A therapist steadies and lifts the exoskeleton's wearer by two tube handles on the backpack. We need the piece that joins each tube end to the pack, 200 a year.

Work from the tube's axis where it meets the pack. The tube is 19 mm outside with 2 mm wall, and has a 4 mm hole across it, sideways, 9 mm from its end. Behind the pack's sheet cover stands a rail 12 mm wide, from 2 mm inboard of the axis to 10 mm outboard. It has two M5 threads 4 mm outboard of the axis, 16 mm above and below. A battery slides past 11 mm outboard, so nothing may reach that far.

The grip stands 66 mm beyond the tube's end. Allow 400 N on it, upward or sideways, and assume that one end may take it all. Hands, sweat and disinfectant.

The battery sets the width: 20 mm, centred on the tube, which leaves 1 mm to its path. Height is 44 mm, enough to take both screws, and the plate is 6 mm thick.

A spigot, 14.94 mm across and 18 long, fills the tube's 15 mm bore, so the tube is supported from inside where it is loaded most. The worst moment is 400 N × 66 mm = 26.4 Nm. At the spigot's root this makes about 81 MPa, well within 7075-T6. A 3.98 mm cross hole holds a pressed 4 mm pin in line with the tube's own hole.

Pulled sideways, the foot tips over the rail's edge, only 6 mm from the screws. With the plate's 6 mm added to the lever, that puts 2.4 kN on each M5, which it can take. Plate and spigot are milled from one piece, so there is no weld to soften the root. Sweat and disinfectant would pit bare 7075, so the foot is anodised.

The part in build123d (millimetres):

```python
"""Handle foot. The handle is pinned on its spigot; its screws go through the cover into the rail.
Drawn from the tube's end, 6 mm out from the cover: x points outboard, and z out along the tube."""

from build123d import *

PIN_SEAT = {4: 3.98, 5: 4.98, 6: 5.98, 8: 7.98, 10: 9.98}    # undersize reamers for pressed dowels
RAIL_Y = 90
RAIL_T = 12
HANDLE_Y = 86
HANDLE_D = 19
HANDLE_WALL = 2
HANDLE_FOOT, HANDLE_SPIGOT, HANDLE_PIN, FOOT_SCREWS = 6, 18, 9, (-16, 16)
CLEARANCE = {3: 3.4, 4: 4.5, 5: 5.5, 6: 6.6}
X, Y, Z = Vector(1, 0, 0), Vector(0, 1, 0), Vector(0, 0, 1)
CUT = Mode.SUBTRACT


def outline(*corners):
    """A face through corners (x, y) or (x, y, radius)."""
    face = Face(Wire.make_polygon([c[:2] for c in corners]))
    for c in corners:
        if len(c) > 2:
            face = face.fillet_2d(c[2], [face.vertices().sort_by_distance((*c[:2], 0))[0]])
    return face if face.normal_at().Z > 0 else -face


def oblong(x0, x1, y0, y1, radius=0):
    return outline(*[(x, y, radius) if radius else (x, y) for x, y in ((x0, y0), (x1, y0), (x1, y1), (x0, y1))])


def centred(width, height, radius=0, at=(0, 0)):
    return oblong(at[0] - width / 2, at[0] + width / 2, at[1] - height / 2, at[1] + height / 2, radius)


def disc(d, at=(0, 0)):
    return Face(Wire.make_circle(d / 2, Plane((*at, 0))))


def slab(sketch, axis, a, b, mode=Mode.ADD, at=Location()):
    """Extrudes a sketch from a to b along "x" (drawn in y, z), "y" (in x, z) or "z"."""
    plane, way = {"x": (Plane.YZ, X), "y": (Plane.XZ, Y), "z": (Plane.XY, Z)}[axis]
    extrude(at * Pos(way * min(a, b)) * plane.location * sketch, abs(b - a), dir=heading(at, way), mode=mode)


def heading(frame, way):
    return (frame * Pos(way)).position - frame.position


def facing(point, way):
    """A place whose z points along way."""
    return Plane(Vector(point), z_dir=way).location


def turned(steps, mode=Mode.ADD, at=(Location(),)):
    """Revolves an outline of (diameter, z) or (diameter, z, radius) about z."""
    half = Plane.XZ * outline((0, steps[0][1]), *[(d / 2, *rest) for d, *rest in steps if d], (0, steps[-1][1]))
    solid = revolve(half, Axis.Z, mode=Mode.PRIVATE).solid()
    add([place * solid for place in at], mode=mode)


def holes(points, out, steps):
    turned(steps, CUT, [facing(p, out) for p in points])


def drilled(points, out, d, depth, lead=0):
    holes(points, out, ([(d + 2 * lead, 0)] if lead else []) + [(d, -lead), (d, -depth)])


PACK_HALF = RAIL_Y + RAIL_T / 2

with BuildPart() as part:
    slab(centred(2 * (PACK_HALF - HANDLE_Y), 44, 4), "z", -HANDLE_FOOT, 0)
    slab(disc(HANDLE_D - 2 * HANDLE_WALL - 0.06), "z", 0, HANDLE_SPIGOT)
    drilled([(RAIL_Y - HANDLE_Y, y, 0) for y in FOOT_SCREWS], Z, CLEARANCE[5], HANDLE_FOOT)
    drilled([(10, 0, HANDLE_PIN)], X, PIN_SEAT[4], 20)

result = part.part
```
